Three of these join the two side plates of a small robot's upper arm and hold them 57 mm apart, which makes 600 a year. Each plate is 3 mm thick and is held by an M3 × 10 screw from outside; together the three may have to pass 17 N from one plate to the other, along the arm. Other parts of the arm swing past 7 mm from the spacer's axis, leads rub along it, and its weight counts against what the arm can lift.

Leads slide over this part and the arm must lift it, which speaks for a smooth, light plastic. I turn it from white acetal rod, which machines cleanly and takes a thread.

The length is 57 mm, faced square at both ends, since it alone sets the gap between the plates. A diameter of 6 mm leaves 4 mm to the parts that swing past. It is also strong enough: a third of 17 N, with both ends held, bends it with 5.7 × 57 / 2 = 162 N mm, or about 8 MPa at the bored end.

Each end is tapped M3, 9 mm deep, in a hole drilled to 11.5 mm so that the tap has room to run out. The screw enters 10 - 3 = 7 mm, more than twice its diameter, as a thread in plastic should have. The middle 34 mm stay solid. A 0.3 mm chamfer breaks the edges.

The part in CadQuery (millimetres):

```python
"""Long spacer."""

import cadquery as cq

PLATE = 3
METAL = 2
M3 = 3
M3_CORE = 2.5
HORN_TOP = 17
SPACER_D, SPACER_L, SPACER_THREAD, SPACER_DRILL, SPACER_EDGE = 6, 31, 9, 11.5, 0.3
IDLER_GAP = 4
LONG_SPACER_L = HORN_TOP + METAL + SPACER_L + PLATE + IDLER_GAP
length = LONG_SPACER_L

post = (
    cq.Workplane("XY")
    .circle(SPACER_D / 2)
    .extrude(length)
    .edges("%CIRCLE")
    .chamfer(SPACER_EDGE)
)
for end in (">Z", "<Z"):
    post = post.faces(end).workplane().hole(M3, SPACER_THREAD)
    post = post.faces(end).workplane().hole(M3_CORE, SPACER_DRILL)

result = post
```
